Three spring contacts in a mains connector need a rigid insulating box, because soft PVC is then moulded round it at about 10 MPa. Datum: z from the mating face to the cord, y towards earth; poles at (±7, -2) and (0, 2).

- Pins of 2 x 4 mm enter at each pole through openings of at least 2.5 x 5 mm.
- Contacts arrive from the rear. About its pole, each has leaves from z = 4.6, up to 4.1 mm wide on a pin, and a box 4.0 mm wide from z = 12.7 to 19, reaching y = -2.5 to 3.6. Its back runs on to the rear, past z = 22, as a neck 4.0 mm wide from y = 1.5 to 3.6.
- Leaves need about 0.2 mm more travel for off-pitch pins, then a stop.
- Withdrawal takes about 17 N over the three contacts, and so pulls each forward with about 6 N.
- A rear cover at z = 22 plugs the openings. Its 3 mm wide hook runs forward at x = 0, below y = -2.8, and catches 0.5 mm upwards at z = 13.
- Room: 20.7 x 13.5 mm at z = 1.3, 21.1 x 13.9 mm at z = 22, with the two corners on the earth side bevelled by 4.4 mm.
- Rated V-0; 500,000 a year.

Melt pressure decides the form: three closed tubes on a 1.5 mm front plate, injection moulded in PA6-GF30 V0. The thinnest outer wall is 1.05 mm over a 4.3 mm span. With clamped ends it sees 10 x 4.3² / (2 x 1.05²) = 84 MPa. The dry material carries about 150 MPa; the hot case is to be tested.

Each chamber is 4.9 mm wide at its mouth and narrows by 0.5° draft a side, so the cores draw out to the rear. At the lips the walls are close enough to stop an overspread leaf. Above each chamber a seat follows the contact's rounded back. It ends at z = 12.6, and that end holds the contact against withdrawal.

The windows are 2.5 x 5 mm, the least allowed, which leaves the most plate round them for the PVC mould's steel to bear on. A trench 6.2 mm wide under the earth tube takes the cover's hook, with a 0.6 mm catch on its roof. It also lets melt reach the front early, which balances the pressure on the box.

The model, in FreeCAD:

```python
"""Contact housing. Three closed tubes on a front plate; the contacts go in from the rear."""

import math

import FreeCAD as App
import Part
from FreeCAD import Vector

DRAFT = 0.5
PITCH, EARTH_OFF = 14, 4
POLES = [(-PITCH / 2, -EARTH_OFF / 2), (PITCH / 2, -EARTH_OFF / 2), (0, EARTH_OFF / 2)]
STRIP, BEND_R = 0.6, 1.1
BOX_W, BOX_TOP, BOX_Z = 2.8, 3, (12.7, 19)  # inside width, inside top, from and to
NECK_Y = 1.5
HOUSING_W, HOUSING_H, HOUSING_R, INNER_R = 21, 13.7, 2.2, 0.8  # at its rear
HOUSING_Z, PLATE_T = (1.3, 22), 1.5
TOWER_W, EAVES_Y = 7.8, 3
TRENCH_W, TRENCH_Y = 6.2, -2.2  # it leads the melt to the face, so that the pressure stands on both ends
WINDOW = (2.5, 5)  # the least pin entry of IEC 60320 C13; the slots in the PVC are larger, and its mould's steel bears on the ledge
CHAMBER_W, CHAMBER_FLOOR, CHAMBER_R = 4.9, -2.8, 0.3  # at the mouth; its walls let the lips follow a pin that is off pitch, then stop them
SEAT_PLAY = 0.06  # round the neck at the mouth; with its draft the seat grips the box's front
CATCH_W, CATCH_Y, CATCH_Z = 3.6, -2.8, 13
PLAY = 0.1
LATCH_T = 1


def section(corners, inset, z):
    """A wire at z through square corners (x, y, radius), counterclockwise, moved in by inset."""
    points = [Vector(x, y, z) for x, y, r in corners]
    bends = []
    for i, (x, y, r) in enumerate(corners):
        a = (points[i] - points[i - 1]).normalize()
        b = (points[(i + 1) % len(points)] - points[i]).normalize()
        turn = a.cross(b).z  # 1 at an outer corner, -1 at an inner one
        corner = points[i] + (b - a) * (turn * inset)
        if r:
            r -= turn * inset
        middle = corner + (b - a) * (r * (1 - math.sqrt(0.5)))
        bends.append((corner - a * r, middle, corner + b * r, r))
    edges = []
    for i, (start, middle, end, r) in enumerate(bends):
        edges.append(Part.LineSegment(bends[i - 1][2], start).toShape())
        if r:
            edges.append(Part.Arc(start, middle, end).toShape())
    return Part.Wire(edges)


def drafted(corners, z0, z1):
    """A solid from z0 to z1 that narrows by the draft."""
    inset = abs(z1 - z0) * math.tan(math.radians(DRAFT))
    return Part.makeLoft([section(corners, 0, z0), section(corners, inset, z1)], True, True)


def rectangle(x, y, w, h, r=0):
    """The corners of a rectangle centred on x, y."""
    return [
        (x - w / 2, y - h / 2, r),
        (x + w / 2, y - h / 2, r),
        (x + w / 2, y + h / 2, r),
        (x - w / 2, y + h / 2, r),
    ]


def arch(t):
    """The inside of the contact's folded back, grown by t, down to y = 0."""
    x, top = BOX_W / 2 + t, BOX_TOP + t
    return [(-x, 0, 0), (x, 0, 0), (x, top, BEND_R + t), (-x, top, BEND_R + t)]


def housing_outline():
    """The outline round the three chambers, with a trench under the middle one."""
    x, y = HOUSING_W / 2, HOUSING_H / 2
    half = [
        (TRENCH_W / 2, TRENCH_Y, INNER_R),
        (TRENCH_W / 2, -y, INNER_R),
        (x, -y, HOUSING_R),
        (x, EAVES_Y, HOUSING_R),
        (TOWER_W / 2, EAVES_Y, INNER_R),
        (TOWER_W / 2, y, HOUSING_R),
    ]
    return half + [(-px, py, r) for px, py, r in reversed(half)]


def housing_block():
    """The housing's outside, with the latch's catch on the roof of the trench."""
    block = drafted(housing_outline(), HOUSING_Z[1], HOUSING_Z[0])
    catch = drafted(rectangle(0, CATCH_Y + LATCH_T / 2, CATCH_W, LATCH_T), HOUSING_Z[1], CATCH_Z)
    return block.fuse(catch).removeSplitter()


def pole_bars(section, z0, z1):
    w, h = section
    return [Part.makeBox(w, h, z1 - z0, Vector(x - w / 2, y - h / 2, z0)) for x, y in POLES]


def chambers(z):
    """From their mouths in to z."""
    return [
        drafted(
            rectangle(x, y + (CHAMBER_FLOOR + NECK_Y) / 2, CHAMBER_W, NECK_Y - CHAMBER_FLOOR, CHAMBER_R),
            HOUSING_Z[1],
            z,
        )
        for x, y in POLES
    ]


front, rear = HOUSING_Z[0] + PLATE_T, HOUSING_Z[1]
housing = housing_block()
for tool in chambers(front) + pole_bars(WINDOW, HOUSING_Z[0], front):
    housing = housing.cut(tool)

# headroom for the pin
for x, y in POLES:
    headroom = rectangle(x, y, WINDOW[0] + 4 * PLAY, WINDOW[1] + 4 * PLAY, CHAMBER_R)
    housing = housing.cut(drafted(headroom, BOX_Z[0], front))

# a seat for the contact's back; its end stops the box
seat = drafted(arch(STRIP + SEAT_PLAY), rear, BOX_Z[0] - PLAY)
for x, y in POLES:
    housing = housing.cut(seat.translated(Vector(x, y, 0)))

result = housing.removeSplitter()
Part.show(result)
```
